- Part: the right ear of a toy boar, which a child fits by hand.
- Seat: a flat, vertical side plate with a 3 mm round hole, 3 mm deep. Small ribs in the hole grip whatever enters it.
- Attitude: the ear stands upright, leaning 16 degrees forward, with its hollow facing forward.
- Room, from the hole's centre on the plate's face: 14 mm outward and 25 mm upward.
- Load: a thumb's push of about 30 N when it is fitted; afterwards only knocks and its own weight.
- Dry indoor use, on windowsills up to 60 °C.
- 100,000 a year.

The ear carries nothing, so it should be light, cheap and hard to break. I mould it in ABS as an open cup, with walls mostly between 1 and 1.5 mm, so the cup cools evenly and has no thick core to sink. The solid 3 mm peg is the thickest spot and sets last; a slight sink over it falls on the floor inside the cup, where it hardly shows.

It stands 10.4 mm out from the plate, inside the 14 mm allowed. The foot is a flat floor 1 mm thick that lies on the plate and takes the thumb's push. A notch opens the floor toward the front.

One peg, 3 mm across and 3 mm long, fills the hole; a 0.3 mm chamfer leads it in. It sits near the middle of the foot, just behind the notch. A single round peg does not key the ear's angle. The grip of the hole's ribs holds it, and the child can correct a crooked ear by turning it.

The model, in build123d:

```python
"""Right ear. The origin is the lower front corner of the foot, on the plate's face; the hole's centre lies at x 5.1, y 4.0. On the toy, x leans 16 degrees forward from upright."""

from math import atan2, cos, degrees, dist, radians, sin
from build123d import *

def polar(radius, angle, start=(0, 0)):
    return (start[0] + radius * cos(radians(angle)), start[1] + radius * sin(radians(angle)))


def bearing(a, b):
    return degrees(atan2(b[1] - a[1], b[0] - a[0]))


LEAD_IN = 0.3
BLEND = 0.3  # how far a rib or boss roots in its wall
PLATE_OUT = 13
PLATE_RIM = 10
EAR_PEG = (29.8, 36.4)
TRIM_PEG_D = 3
EAR_FOOT, EAR_LEAN, EAR_WALL = (32.2, 30.4), 16, 1
EAR_SECTION = [(0, 0), (0.06, 0.62), (0.27, 1), (0.58, 0.9), (0.84, 0.47), (1, 0)]
EAR = [(0, 0, 11.4, 7.7), (2.5, 1.2, 12.3, 7.6), (5, 2.9, 13, 6.8), (7.4, 5, 13.5, 5.2), (9.2, 7.6, 13.5, 3.2), (10.4, 10.6, 12.9, 1.1)]
EAR_HOLLOW = [(EAR_WALL, 1.7, 10.6, 6.6), (3, 2.8, 11.2, 6.3), (5, 4.2, 11.8, 5.6), (7, 6, 12.2, 4.2), (8.9, 9, 12, 1.9)]


def turned(at, *steps):
    """A round solid along z through steps (diameter, z)."""
    points = [(0, 0, steps[0][1]), *((d / 2, 0, z) for d, z in steps), (0, 0, steps[-1][1])]
    return Solid.revolve(Face(Wire.make_polygon(points)), 360, Axis.Z).moved(Pos(*at))


def peg(at, d, root, tip):
    return turned(at, (d, root), (d, tip - LEAD_IN * (1 if tip > root else -1)), (d - 2 * LEAD_IN, tip))


def ear_body(rows, past=0.0):
    """x runs up the ear's opening, y back from it, z out from the plate."""
    wires = []
    for out, low, high, deep in rows:
        back = [Vector(low + u * (high - low), v * (deep + past) - past, out) for u, v in EAR_SECTION]
        wires.append(Wire([Edge.make_spline(back, parameters=list(range(len(back)))), Edge.make_line(back[-1], back[0])]))
    return Solid.make_loft(wires)


EAR_PEG_AT = polar(dist(EAR_FOOT, EAR_PEG), bearing(EAR_FOOT, EAR_PEG) - 90 + EAR_LEAN)

with BuildPart() as ear:
    add(ear_body(EAR))
    add(ear_body(EAR_HOLLOW, 0.3), mode=Mode.SUBTRACT)
    with BuildSketch(Plane.XY.offset(-1)):
        with Locations((6.1, -0.5)):
            Ellipse(4.2, 2.5)
    extrude(amount=EAR_WALL + 1.2, mode=Mode.SUBTRACT)
    add(peg(EAR_PEG_AT, TRIM_PEG_D, BLEND, PLATE_RIM - PLATE_OUT))

result = ear.part
```
